- Closes the top of a robot's hull against rain, and carries rails, a camera mast and leads. One per robot, 30 a year.
- Datum: middle of the hull, x forward, y left, in mm.
- Hull: side plates 8 thick, outer faces at y ±200, tapped M4 in their edges at x 0, ±150, ±300. Rear plate's outer face at x −372; removable front plate's at 375.
- Frame members cross underneath at x ±255 and ±355.
- Rails, 40 square, lie flat on the deck: two along it at y ±70, and a cross rail at x ±355 that closes their ends.
- M6: cross rails at (±355, ±180); long rails at x −300, −150 and 120, y ±70; (−255, ±125); actuator feet at x 255 and 278, y ±115.
- Mast at (−180, 160): four M5 on a 58 circle, round a 13 mm connector.
- M20 cable gland at (−295, 160). Lead clips, M5: (−130, −169), (20, −169), (−230, 36), (−100, 11), (150, 11).
- Loads: 1.5 kN from each actuator, forward and down at about 30° to the deck, over a member; 18 N m from the mast, which has its own stiffening plate.

The frame members lie under the actuator feet and the ends of the rails, and take the downward part of the arm's forces. Most of each actuator's push runs forward along the deck: 1.5 kN × cos 30° = 1.3 kN. The deck helps to tie the feet to the rails against it, and is thick enough: if one M6 screw bore it all, its hole would see 1300 / (6 × 2.5) = 87 MPa, against a yield of about 275. It is 2.5 mm 6061-T6, 747 × 400 mm, about 2 kg.

Everything on it is a through hole, so one laser cut makes the whole part. There are no bends or threads, and a customer's extra hole costs a changed file. Black powder coat follows.

The outline reaches x −372 and 375, so the sheet covers the top edges of the rear plate and the front plate, and rain at these edges runs off past both. Rain between the two long rails does not: the cross rails close that strip, 100 mm wide, and water can stand 16 mm deep there, up to their side slots, over three lead clip screws. A drain hole there would lead into the hull, and a bare clearance hole would leave a gap of 0.25 to 0.3 mm round its screw for the water. So every screw through the deck is bedded in silicone as it is fitted, and tightened while that is wet. Ten 4.5 mm holes at y ±196 bring the M4 screws to the middle of the side plates' 8 mm edges, close enough together to hold a sealed seam. M6 holes are 6.6 mm and M5 holes 5.5 mm. The connector gets 13.2 mm and the gland 20.2 mm.

The model, in OpenSCAD:

```openscad
// Deck.

$fn = 96;
eps = 0.1;

BOTH = [1, -1];  // left and right, or front and rear

// clearance holes, ISO 273 medium
CLEAR_4 = 4.5;
CLEAR_5 = 5.5;
CLEAR_6 = 6.6;

HULL_W = 400;
DECK_T = 2.5;
THIN = 2;
SIDE_T = 8;
MEMBER = 30;
END_X = 355;  // middle of the corner members and the cross rails
SIDE_L = 2 * END_X + MEMBER;
HULL_L = SIDE_L + 2 * THIN;
GASKET_GAP = 3;
NOSE_X = HULL_L / 2 + GASKET_GAP;
WALL_Y = HULL_W / 2 - SIDE_T;
HIGH_X = 255;  // members under the brackets
SEAM_Y = WALL_Y + SIDE_T / 2;
HIGH_SEAM = [-300, -150, 0, 150, 300];
RAIL_Y = 70;
RAIL_BOLT_Y = 180;
RAIL_SCREWS = [for (x = [-300, -150, 120], s = BOTH) [x, s * RAIL_Y]];
DECK_SCREWS = [for (s = BOTH) [-HIGH_X, s * 125]];
GLAND_HOLE = 20.2;
DECK_CLIPS = [[-130, -180], [20, -180], [-230, 25], [-100, 0], [150, 0]];
LEAD_CLIP_REACH = 11;
DECK_GLAND = [-295, 160];
SMALL_CONNECTOR = 13;
LIFT_Y = 115;
FOOT_X = 216;
FOOT_SCREWS = [HIGH_X - FOOT_X, 62];
MAST_X = -180;
MAST_Y = 160;
MAST_BOLTS = 58;

// Evenly spaced places on a bolt circle.
function ring_of(circle, count = 4, first = 45) =
    [for (k = [0 : count - 1]) circle / 2 * [cos(first + 360 * k / count), sin(first + 360 * k / count)]];

function corners(x, y) = [for (a = BOTH, b = BOTH) [a * x, b * y]];

function seam_screws(seam) = [for (x = seam, s = BOTH) [x, s * SEAM_Y]];

module holes(d, places) {
    for (p = places)
        translate([p[0], p[1], -eps])
            cylinder(d = d, h = DECK_T + 2 * eps);
}

module panel(x0, x1, y0, y1, r = 2) {
    offset(r = r)
        offset(delta = -r)
            translate([x0, y0])
                square([x1 - x0, y1 - y0]);
}

// every screw through it is bedded in silicone, for water can stand between the rails
module deck() {
    difference() {
        linear_extrude(height = DECK_T)
            panel(-HULL_L / 2, NOSE_X, -HULL_W / 2, HULL_W / 2);

        holes(CLEAR_6, concat(
            corners(END_X, RAIL_BOLT_Y),
            RAIL_SCREWS,
            DECK_SCREWS,
            [for (x = FOOT_SCREWS, s = BOTH) [FOOT_X + x, s * LIFT_Y]]
        ));
        holes(CLEAR_5, concat(
            [for (p = ring_of(MAST_BOLTS)) [MAST_X, MAST_Y] + p],
            [for (p = DECK_CLIPS) p + [0, LEAD_CLIP_REACH]]
        ));
        holes(GLAND_HOLE, [DECK_GLAND]);
        holes(CLEAR_4, seam_screws(HIGH_SEAM));
        holes(SMALL_CONNECTOR + 0.2, [[MAST_X, MAST_Y]]);
    }
}

deck();
```
